Noise escapes from a generator enclosure through a bare strip of thin sheet between its air intake's screen and the frame of the first door. A sound absorber has to cover that strip. Between the screen and the door frame's upright there are 52 mm. Measured inward from the wall's outer face, screw tips reach 12 mm, and the upright's face is flat up to 30 mm. Measured up from the skid, the frame starts at 15 mm, and nuts stick out from 1,521 mm upward. A narrower absorber, 37 × 25 mm, covers the strip beside the nuts; it starts at 1,505 mm and is glued to this one's upper end. Air rushes past, at outdoor temperature. Both sides of the set have such a strip, so 2,000 pieces are needed a year.

Open acoustic foam absorbs sound, weighs little and gives way round small errors in the sheet metal. A plain bar, 50 × 25 mm and 1,490 mm long, fills the strip and leaves 2 mm of the 52 mm free. Such a bar can be sawn from a slab on the band saw, so it needs no die.

The screws decide where it sits. It starts 13 mm in from the outer face, 1 mm behind their tips, so it can't lie against the wall. It is glued by its long edge to the door frame's upright instead, on a flat 17 mm wide along its whole length.

It runs from 15 mm to 1,505 mm above the skid and so ends 16 mm short of the nuts. The same piece fits both sides.

The model, in OpenSCAD:

```openscad
// Jamb lining. z = 0 is the top of the skid; y = 0 is the bar's outer face,
// 13 mm in from the wall's outer face; x = 0 is the middle of its width.

$fn = 96;

CHEEK_Z = 15;              // height of the lower end
LINING = 25;
JAMB_LINING = [50, 1505];  // width, height of the upper end

width = JAMB_LINING[0];
top = JAMB_LINING[1];

// A flat cut piece of lining.
module pad(u0, u1, v0, v1, thickness) {
    translate([u0, 0, v0])
        cube([u1 - u0, thickness, v1 - v0]);
}

pad(-width / 2, width / 2, CHEEK_Z, top, LINING);
```
